- Seals a small plastic cap on an encoder's cable tower to IP65.
- Datum: centre of the cap's seat; x across, y toward the front.
- It lies in a rebate 0.8 mm deep, and the cap comes down hard on the rim round it. The rebate is 20.4 mm wide at y -8.4 and 21.8 mm at y 8.5, with rounded corners.
- The well it surrounds spans x ±8.5 and y -7 to 7.2. A cable with a 12.4 x 9.4 mm flange sits in it and must stay free.
- Two screw bosses, 4.6 mm wide, stand into the well at x ±8.7, from y -5.3 to 2.3. The 2.2 mm screws are at y 0, and water can follow them down from outside.
- Up to about 107 °C, occasional oil.
- 50,000 a year.

Because the cap stops on the rim, squeeze depends only on thickness. A 1 mm sheet in a 0.8 mm gap is squeezed by a fifth, whatever the screw torque. Nitrile stands oil, though 107 °C is near its limit. A flat outline with holes is simply cut from sheet.

The outside follows the rebate with 0.1 mm of play, so it drops in and locates itself. The inside follows the well, which leaves a band at least 1.2 mm wide at front and rear and 1.6 mm or more at the sides, away from the screws.

At the bosses the rubber widens inward round each screw. The holes are 2.3 mm and keep 1.15 mm of rubber between screw and well, so water that creeps down a screw still meets a seal. Outside each hole only 0.6 mm is left. That strip needn't seal, as the hole may be wet anyway, but it is narrower than the sheet is thick: it needs a sharp, accurate die, and mustn't be pulled when the gasket is laid in.

The model, in OpenSCAD:

```openscad
// Cap gasket. Its underside is at z = 0, on the rebate's floor, 0.8 below the cap's seat.

$fn = 96;

GASKET_T = 1;
CAP_SCREW_X = 8.7;
WELL_W = 17;
WELL_FRONT = 7.2;
WELL_REAR = 7;
WELL_BOSS_D = 4.6;
WELL_BOSS_L = 3;
// corners of the cap's gasket, which lies sunk in the tower
REBATE_FRONT = [10.8, 8.4];
REBATE_REAR = [10.1, -8.3];
M2_CLEAR = 2.3;
CAP_HOLES = [[CAP_SCREW_X, 0], [-CAP_SCREW_X, 0]];
eps = 0.01;

module round_corners(r) {
    offset(r = r) offset(delta = -r) children();
}

// The opening under the cap, between its two screw bosses.
module well_outline() {
    round_corners(0.5)
        difference() {
            translate([-WELL_W / 2, -WELL_REAR])
                square([WELL_W, WELL_FRONT + WELL_REAR]);
            for (p = CAP_HOLES)
                hull()
                    for (y = [-WELL_BOSS_L, 0])
                        translate([p[0], y]) circle(d = WELL_BOSS_D);
        }
}

// The outside of the cap's gasket.
module rebate_outline() {
    round_corners(1)
        polygon([
            REBATE_REAR,
            REBATE_FRONT,
            [-REBATE_FRONT[0], REBATE_FRONT[1]],
            [-REBATE_REAR[0], REBATE_REAR[1]]
        ]);
}

module gasket() {
    difference() {
        linear_extrude(GASKET_T) rebate_outline();
        translate([0, 0, -eps])
            linear_extrude(GASKET_T + 2 * eps) {
                well_outline();
                for (p = CAP_HOLES)
                    translate(p) circle(d = M2_CLEAR);
            }
    }
}

gasket();
```
